Twelve robot leads, in a bundle about 27 mm across, pass through a fixed metal tube and twist by ±165° as the robot turns, thousands of times a day. Each end of the tube needs a mouth that the leads can slide on, which makes 800 a year; the tube has a 44 mm bore and a hard rim, 47.6 mm across at the top end and 92 mm at the bottom. The mouth must stay put without screws and come out when the leads are renewed, and it may stand up to 15 mm beyond the rim.

Cable jackets sliding on an edge need a smooth, slippery radius, so the bush is turned from acetal, which runs dry.

- **Mouth:** a 6.5 mm radius leads from the 38 mm bore to the end face. The inner end has a 1.5 mm radius, so there is no sharp edge at either end.
- **Bore:** 38 mm leaves about 5 mm all round the bundle, and the leads can shift as they twist.
- **Hold:** the spigot is 14 mm long and 44.1 mm across, 0.1 mm over the tube's bore. That presses in by hand tool and pulls out again. Its wall is 3 mm.
- **Flange:** at 56 mm across and 8 mm high it covers the whole rim at the top end, so a lead that leans over never touches metal there.

The part in CadQuery (millimetres):

```python
"""Sleeve bush. The twisting leads slide on its rounded mouth, and never touch the sleeve's rim."""

import cadquery as cq

LEAD = 0.8  # lead-in chamfer of bores and spigots
BREAK = 0.4  # broken edge of turned pieces

SLEEVE_BORE = 44  # J1 cable sleeve

# a bell mouth in each end of the sleeve
BORE, OD, HIGH = 38, 56, 8
FLARE = 6.5
SPIGOT_H = 14
TIGHT = 0.1
BUSH_SPIGOT = (SLEEVE_BORE + TIGHT) / 2
BORE_ROUND = 1.5
RIM_ROUND = 2

bush = (
    cq.Workplane("XZ")
    .moveTo(BORE / 2 + BORE_ROUND, -SPIGOT_H)
    .lineTo(BUSH_SPIGOT - LEAD, -SPIGOT_H)
    .lineTo(BUSH_SPIGOT, -SPIGOT_H + LEAD)
    .lineTo(BUSH_SPIGOT, 0)
    .lineTo(OD / 2 - BREAK, 0)
    .lineTo(OD / 2, BREAK)
    .lineTo(OD / 2, HIGH - RIM_ROUND)
    .tangentArcPoint((OD / 2 - RIM_ROUND, HIGH), relative=False)
    .lineTo(BORE / 2 + FLARE, HIGH)
    .tangentArcPoint((BORE / 2, HIGH - FLARE), relative=False)
    .lineTo(BORE / 2, -SPIGOT_H + BORE_ROUND)
    .tangentArcPoint((BORE / 2 + BORE_ROUND, -SPIGOT_H), relative=False)
    .close()
    .revolve(360, (0, 0, 0), (0, 1, 0))
)

result = bush
```
